Two flat seams in a servo's case must keep out water, mud and the odd splash of fuel or grease. One seal design should serve both; that makes 6,000 a year.

Each seam lies between flat faces, 62.6 × 30 mm outside with R3 corners. The inside opening is eight-sided, 59.6 × 26.4 mm, its corners cut off by 7.4 mm and rounded R3.5. Through it passes a spigot at one seam and a lip at the other, 0.03 and 0.15 mm inside its edge. Hard stops hold the faces 0.6 mm apart, whatever the screw torque. Measured from the body's centre, M2.5 screws cross both seams at ±28, ±11.7 mm. At one seam, round collars of 4.4 mm surround them, centred on ±28.3, ±12 mm. At that same seam a notch 11.7 mm wide breaks one of the faces, at the middle of one end. A rubber plug fills it and stands 0.5 mm proud, for this seal to press down. The seal line must run inboard of the screws. Nothing may stick out of the case far enough to be caught.

Nitrile stands grease and fuel. A sheet of 0.8 mm, held at 0.6 mm, is squeezed by a quarter. At the notch it presses on the proud plug instead of a hard face, and the two share the squeeze.

The outline follows the faces, 0.05 mm inside both edges. That leaves a web 1.4 mm wide at the ends and 1.7 mm along the sides. Rubber keeps its volume, so the squeezed web widens to 1.7 × 0.8 / 0.6 = 2.3 mm along the sides. The spigot stops it inside, and it stands about 0.4 mm out of the case: a low, soft bead, too little to be caught. Either side of each collar, though, the web is about 4 mm wide and widens by 1.3 mm. The play takes up 0.3 mm of that, so the bead can reach 1 mm there, which could be caught. The outer edge must be cut back by 0.8 mm at those places; the 3.2 mm left then swells to 4.3 mm and ends about flush. Four holes of 4.5 mm clear the collars by 0.05 mm all round, and they clear the bare screws at the other seam too, so one shape serves both. About 1 mm of rubber remains between each hole and the inside opening, and this web is the seal. Outboard of the hole only 0.7 mm is left, which does no sealing.

Webs this narrow are too fine for a steel-rule die, so the gaskets are laser-cut from sheet. That needs no tool either.

The part in build123d (millimetres):

```python
"""Case gasket."""

import math
from build123d import *

CASE_L, CASE_W, CASE_R = 62.6, 30, 3
GASKET_T, GASKET_INSET = 0.8, 0.05  # 50 Shore A
ROOM_L, ROOM_W, ROOM_CORNER, ROOM_R = 59.6, 26.4, 7.4, 3.5  # the eight-sided room that spigots and lips follow
COLLAR_D, COLLAR_PLAY = 4.4, 0.05  # four collars pass the gasket and seat on the opposite face
COLLARS = [(sx * (CASE_L / 2 - CASE_R), sy * (CASE_W / 2 - CASE_R)) for sx in (-1, 1) for sy in (-1, 1)]


def case_outline(inset=0):
    with BuildSketch() as outline:
        RectangleRounded(CASE_L - 2 * inset, CASE_W - 2 * inset, CASE_R - inset)
    return outline.sketch


def room(inset=0):
    """The room inside the case, its corners cut off for the screws."""
    with BuildSketch() as outline:
        Rectangle(ROOM_L - 2 * inset, ROOM_W - 2 * inset)
        chamfer(outline.vertices(), ROOM_CORNER - inset * (2 - math.sqrt(2)))
        fillet(outline.vertices(), ROOM_R - inset)
    return outline.sketch


with BuildPart() as gasket:
    with BuildSketch():
        add(case_outline(GASKET_INSET))
        add(room(-GASKET_INSET), mode=Mode.SUBTRACT)
        with Locations(COLLARS):
            Circle(COLLAR_D / 2 + COLLAR_PLAY, mode=Mode.SUBTRACT)
    extrude(amount=GASKET_T / 2, both=True)

result = gasket.part
```
